On top of a robot's elbow, a short wire link joins two cable sockets and needs a closed housing. This is its lower half. Datum: centre of the floor's underside, z up.

- Mount: flat steel deck with M4 threads at (±25, ±35) and a 10 mm hole in the centre.
- Lid: flange 110 × 122 mm, seam at z 58, four M4 screws at (±49, ±55), often reopened.
- Two sockets with M16 thread and 20 mm nuts, one in each end wall: at x + side y 18, at x − side y −18, both z 29. Each reaches 15 mm in from the wall's outer face; walls up to 4 mm.
- Indoor dust and constant motion; no load but the plugs.
- It is seen by customers, so it should look clean.
- Quantity: 300 a year.

A thin, clean-looking shell with a lid repeats well in ABS, and a plain two-part mould is modest enough for 300 a year. To keep it plain, nothing may need a side slide. The walls lean 1.5° and open toward the seam, and the two 16.5 mm socket holes are drilled afterwards, as are the four foot holes.

The body is 100 × 112 × 58 mm with 3 mm walls. Its corners have a 24 mm radius, while the flange at the seam keeps nearly square ones. The lid's screws therefore stand outside the closed room and need no seal.

Under each flange corner a boss of about 9 mm takes a heat-set M4 insert in a 5 mm hole, since threads cut in ABS would wear with reopening.

The sprue sits in the middle of the floor, where its mark falls into the deck's 10 mm hole and stays out of sight.

CAD program (FreeCAD, mm):

```python
"""Junction box."""

import math
import FreeCAD as App
import Part
from FreeCAD import Vector

CLEAR = {4: 4.5}  # ISO 273
JUNCTION = (100, 112, 58)
JUNCTION_CORNER = 24
JUNCTION_EDGE = 7
JUNCTION_RIM = 5
JUNCTION_WALL, JUNCTION_FEET = 3, (50, 70)


def corners(length, width):
    return [(u * length / 2, v * width / 2) for u, v in ((1, 1), (1, -1), (-1, -1), (-1, 1))]


JUNCTION_FLANGE = [size + 2 * JUNCTION_RIM for size in JUNCTION[:2]]
LID_POINTS = corners(*(size - 12 for size in JUNCTION_FLANGE))
JUNCTION_DRAFT = 1.5
JUNCTION_COVE = 2
SOCKET_HOLE = 16.5
JUNCTION_SOCKETS = [
    App.Placement(Vector(0, 0, 0), App.Rotation(Vector(0, 0, 1), way))
    * App.Placement(Vector(JUNCTION[0] / 2, 18, JUNCTION[2]), App.Rotation(Vector(0, 1, 0), 90 + JUNCTION_DRAFT))
    * App.Placement(Vector(JUNCTION[2] / 2, 0, 0), App.Rotation())
    for way in (180, 0)
]


def rounded_rectangle(length, width, radius, level):
    x, y = length / 2 - radius, width / 2 - radius
    arcs = [Part.makeCircle(radius, Vector(u * x, v * y, level), Vector(0, 0, 1), start, start + 90)
            for u, v, start in ((1, 1, 0), (-1, 1, 90), (-1, -1, 180), (1, -1, 270))]
    edges = []
    for arc, following in zip(arcs, arcs[1:] + arcs[:1]):
        edges += [arc, Part.makeLine(arc.Vertexes[-1].Point, following.Vertexes[0].Point)]
    return Part.Wire(edges)


def drafted_block(length, width, radius, height):
    """A block with rounded corners that narrows upwards by the draft."""
    inset = height * math.tan(math.radians(JUNCTION_DRAFT))
    return Part.makeLoft([
        rounded_rectangle(length, width, radius, 0),
        rounded_rectangle(length - 2 * inset, width - 2 * inset, radius - inset, height),
    ], True, True)


def junction_hood(height, less):
    """The outside of one half of the junction box, from the seam up; or, less its wall, the room in it."""
    hood = drafted_block(JUNCTION[0] - 2 * less, JUNCTION[1] - 2 * less, JUNCTION_CORNER - less, height - less)
    top = [e for e in hood.Edges if abs(e.CenterOfMass.z - (height - less)) < 1e-4]
    return hood.makeFillet(JUNCTION_EDGE - less, top)


def junction_half(height):
    flange = drafted_block(*JUNCTION_FLANGE, 6, JUNCTION_WALL)
    half = flange.fuse(junction_hood(height, 0)).removeSplitter()
    # where the hood rises from the flange
    foot = [e for e in half.Edges
            if abs(e.CenterOfMass.z - JUNCTION_WALL) < 1e-4
            and abs(e.CenterOfMass.x) < JUNCTION[0] / 2
            and abs(e.CenterOfMass.y) < JUNCTION[1] / 2]
    half = half.makeFillet(JUNCTION_COVE, foot)
    return half.cut(junction_hood(height, JUNCTION_WALL))


def junction_moulding():
    seam, under = JUNCTION[2], JUNCTION[2] - JUNCTION_WALL
    box = junction_half(seam).rotated(Vector(0, 0, 0), Vector(1, 0, 0), 180).translated(Vector(0, 0, seam))

    boss = Part.makeCone(9 / 2, 9.4 / 2, under - (seam - 11), Vector(0, 0, seam - 11))
    boss = boss.fuse(Part.makeCylinder(11.6 / 2, 1, Vector(0, 0, under))).removeSplitter()
    neck = [e for e in boss.Edges if abs(e.CenterOfMass.z - under) < 1e-4 and e.Length < math.pi * 10]
    boss = boss.makeFillet(1, neck)

    box = box.fuse([boss.translated(Vector(x, y, 0)) for x, y in LID_POINTS]).removeSplitter()
    return box.cut([Part.makeCylinder(5 / 2, 9, Vector(x, y, seam - 9)) for x, y in LID_POINTS])  # for M4 heat-set inserts


box = junction_moulding()
socket = Part.makeCylinder(SOCKET_HOLE / 2, JUNCTION_WALL + 2, Vector(0, 0, -JUNCTION_WALL - 1))
box = box.cut([socket.transformed(place.toMatrix()) for place in JUNCTION_SOCKETS])
box = box.cut([Part.makeCylinder(CLEAR[4] / 2, JUNCTION_WALL + 2, Vector(x, y, -1)) for x, y in corners(*JUNCTION_FEET)])

result = box
Part.show(result)
```
